- Covers the back of one finger joint and the bone ahead of it in an air-driven glove.
- Datum: middle of the collar behind the joint, measured along the finger at its rest bend of 17 degrees.
- The joint's crease lies at 10.5 mm. Two more collars stand at 21 and 41 mm, both on this piece. Each is 6.4 mm long and 21.5 mm wide.
- The joint turns from 0 to 90 degrees, about an axis 8.5 mm under the top of the cloth.
- Cloth continues behind and ahead; an open-topped sleeve joins it from below. Between the two collars each side of the sleeve has an opening 13 mm long, so that they can move apart.
- An air chain pushes the collars apart with up to 11 N.
- It must not use up the drive's force: only about 6 N is left in a closed joint.
- Needed: 240,000 a year.

From rest to 90 degrees the cloth must grow by 1.27 rad x 8.5 mm = 11 mm. The air chain pushes the collars on the bone at each side of the joint 4 mm apart, which gives 8 mm of it. The 14.6 mm of cloth over the joint grows by the other 3 mm, about 20%, and the 13.6 mm between the collars on a bone by 4 mm, about 30%. It must do so at a small force. Glove neoprene would eat too much of the 6 N, so this is elastane knit, 0.5 mm thick.

The panel starts and ends 4.5 mm past a collar's middle. A collar reaches 3.2 mm, so each one stands wholly on one panel, 1.3 mm clear of the seam. That makes the piece 41 mm long.

It is 25 mm wide, which leaves 1.75 mm of cloth outside the collars on each side. The outline is a plain rectangle that nests without waste, and a steel-rule die cuts it from the roll. The rest bend comes from the sewing.

CAD program (CadQuery, mm):

```python
"""Finger back middle."""

import math
import cadquery as cq

KNIT = 0.5  # elastane knit on the back of each digit
NECK_PITCH = 20  # collar to collar over a bone
JOINT_HALF = 10.5  # collar to the crease of a joint
REST_BEND = 17  # each joint without pressure
FINGER_W = 25
CREASE_R = 12
BACK_SEAM = 4.5  # past a collar's middle, so that each saddle stands on one panel
TAN = lambda degrees: math.tan(math.radians(degrees))


def over_joint(along, deep):
    """A point (x, z) so far beyond the crease of the joint, so deep under the top of the cloth."""
    bend = math.radians(REST_BEND)
    return (
        JOINT_HALF + along * math.cos(bend) - deep * math.sin(bend),
        -along * math.sin(bend) - deep * math.cos(bend),
    )


after = NECK_PITCH + BACK_SEAM
end = JOINT_HALF + after  # from the crease to the far seam
setback = (CREASE_R + KNIT / 2) * TAN(REST_BEND / 2)  # from the crease to each end of the bend

back = (
    cq.Workplane("XZ")
    .moveTo(BACK_SEAM, 0)
    .lineTo(JOINT_HALF - setback, 0)
    .tangentArcPoint(over_joint(setback, 0), relative=False)
    .lineTo(*over_joint(end, 0))
    .lineTo(*over_joint(end, KNIT))
    .lineTo(*over_joint(setback, KNIT))
    .tangentArcPoint((JOINT_HALF - setback, -KNIT), relative=False)
    .lineTo(BACK_SEAM, -KNIT)
    .close()
    .extrude(FINGER_W / 2, both=True)
)

result = back
```
